- Carries the encoder's magnet on the axis of a small motor's rotor.
- Datum: the lower end of the rotor's hub, z = 0, up.
- Hub, aluminium: a 10 mm bore from below, 3.7 mm deep, then a shoulder and a 9.2 mm hole into an open recess whose floor is at z = 4.5. The hub's outside is a bearing journal there and must keep its size.
- Magnet: a disc 8 mm across and 3 mm thick, magnetised across, with its lower face at z = 0. The angle chip reads it from 1.4 mm below, so its field must not be drawn off.
- In the recess, the customer's load may reach down to z = 7.5.
- The upper end can be seen and is open to room air.
- Up to 600 rpm, with no load but the magnet's 1 g.
- 1,500 a year.

Ordinary steel round the magnet would short its field before it reached the chip. Stainless 303 is practically non-magnetic, and it stays bright in the open recess.

The seat is 9.97 mm across in the 10 mm bore and is bonded. A press fit would swell the journal around it. The seat is 3.7 mm long and stops against the hub's shoulder, which sets the magnet's height.

The magnet's pocket is 8.1 mm across and 3 mm deep, so the disc ends flush. The wall round it is 0.9 mm. Seat and pocket are turned in one chucking, which keeps the magnet on the axis.

A 9 mm collar passes through the hole, and a 7.5 mm nose ends at z = 5.2, clear of the load. The 4.5 mm bore lets air out as the magnet is bonded in, and leaves a ledge for it to rest on.

The part in CadQuery (millimetres):

```python
"""Hollow shaft."""

import cadquery as cq

EDGE = 0.3  # chamfer of outside edges and lead-ins
BREAK = 0.15  # edge break at seams
SHAFT_NOSE_D, SHAFT_BORE, SHAFT_LENGTH = 7.5, 4.5, 5.2
SHAFT_COLLAR_D, SHAFT_COLLAR_H = 9, 4.7
SHAFT_SEAT_D, SHAFT_SEAT_H, SHAFT_PLAY = 10, 3.7, 0.03  # bonded, so that the journal round it keeps its size
SENSE_MAGNET_H = 3
MAGNET_POCKET_D = 8.1

seat = SHAFT_SEAT_D - SHAFT_PLAY
shaft = (
    cq.Workplane("XY")
    .circle(seat / 2).extrude(SHAFT_SEAT_H)
    .edges("%CIRCLE").chamfer(BREAK)
    .faces(">Z").workplane()
    .circle(SHAFT_COLLAR_D / 2).extrude(SHAFT_COLLAR_H - SHAFT_SEAT_H)
    .faces(">Z").edges().chamfer(BREAK)
    .faces(">Z").workplane()
    .circle(SHAFT_NOSE_D / 2).extrude(SHAFT_LENGTH - SHAFT_COLLAR_H)
    .faces(">Z").workplane().hole(SHAFT_BORE)
    .faces(">Z").edges().chamfer(BREAK)
    .faces("<Z").workplane().hole(MAGNET_POCKET_D, SENSE_MAGNET_H)
    .faces("<Z").edges(cq.selectors.RadiusNthSelector(0)).chamfer(EDGE)
)

result = shaft
```
